- Fastens a folded copper contact to a copper strap, and must press the contact's whole foot flat, since 125 A crosses that joint.
- It lies inside the contact, on a foot 18 mm long. Between the bends the floor is flat for 8 mm, and the side walls stand 11 mm apart.
- Datum: the foot's front edge. Two M4 screws come from below at 4.7 and 13.9 mm from it, on the centre line.
- Each screw is tightened to 2.5 N m, and ends 4.5 mm above the foot's inner face.
- Above, the fuse blade comes down to 16 mm over that face.
- No spanner can reach inside. 24,000 a year.

Two loose nuts would turn, and would press the contact's 1.5 mm foot only round the holes. One bar with both threads cannot turn, and spreads the load along the foot.

At 2.5 N m each M4 screw pulls about 2.5 / (0.2 x 0.004) = 3,100 N. The bar is 3 mm thick, a little over four turns of thread. The shear area is roughly π x 4 x 3 x 0.75 = 28 mm², so the thread sees about 110 MPa. The screws still stand 1.5 mm through, so every turn is used.

It is 8 mm wide, the full flat between the bends, and 17.4 mm long, which covers nearly the whole foot. That leaves 2 mm of steel beside each thread. Corners of 1.5 mm radius ease it into the contact.

C45 is blanked, drilled, tapped, hardened and zinc-plated. Hardening keeps the bar straight between and beyond its screws.

The model, in build123d:

```python
"""Jaw nut. Hardened bar, tapped twice, that lies in a jaw and presses its whole foot on the strap"""

from build123d import *

DRAFT = 0.5
JAW_THREAD = 4
JAW_SCREW_Y = 9.3
JAW_SCREW_PITCH = 9.2
JAW_NUT_W, JAW_NUT_L, JAW_NUT_T = 8, 17.4, 3
ORIGIN = [(0, 0)]


def rect(x0, x1, y0, y1, r=0, at=ORIGIN):
    with BuildSketch() as sketch:
        with Locations(*at), Locations(((x0 + x1) / 2, (y0 + y1) / 2)):
            if r:
                RectangleRounded(abs(x1 - x0), abs(y1 - y0), r)
            else:
                Rectangle(abs(x1 - x0), abs(y1 - y0))
    return sketch.sketch


def row(count, pitch):
    """Places at even steps about 0."""
    return [(k - (count - 1) / 2) * pitch for k in range(count)]


def pad(sketch, start, end, draft=DRAFT, plane=Plane.XY, mode=Mode.ADD, r=0):
    """Extrudes a sketch between two heights over a plane. It narrows toward the end by its draft, and r rounds the end's edges."""
    solids = extrude(sketch, amount=abs(end - start), mode=Mode.PRIVATE).solids()
    if draft:
        solids = [solid.draft(solid.faces().sort_by(Axis.Z)[1:-1], Plane.XY, draft) for solid in solids]
    if r:
        solids = [solid.fillet(r, solid.faces().sort_by(Axis.Z)[-1].edges()) for solid in solids]
    prism = Part(list(solids))
    if end < start:
        prism = mirror(prism, Plane.XY, mode=Mode.PRIVATE)
    return add(plane.offset(start) * prism, mode=mode)


def jaw_screws(edge, s=1):
    """The two screws of a jaw that runs up (s = 1) or down (s = -1) from its edge."""
    return [(0, s * (edge + JAW_SCREW_Y + y)) for y in row(2, JAW_SCREW_PITCH)]


with BuildPart() as nut:
    pad(rect(-JAW_NUT_W / 2, JAW_NUT_W / 2, -JAW_NUT_L / 2, JAW_NUT_L / 2, JAW_NUT_T / 2, [(0, JAW_SCREW_Y)]), 0, JAW_NUT_T, 0)
    with Locations(*jaw_screws(0)):
        Hole(JAW_THREAD / 2)

result = nut.part
```
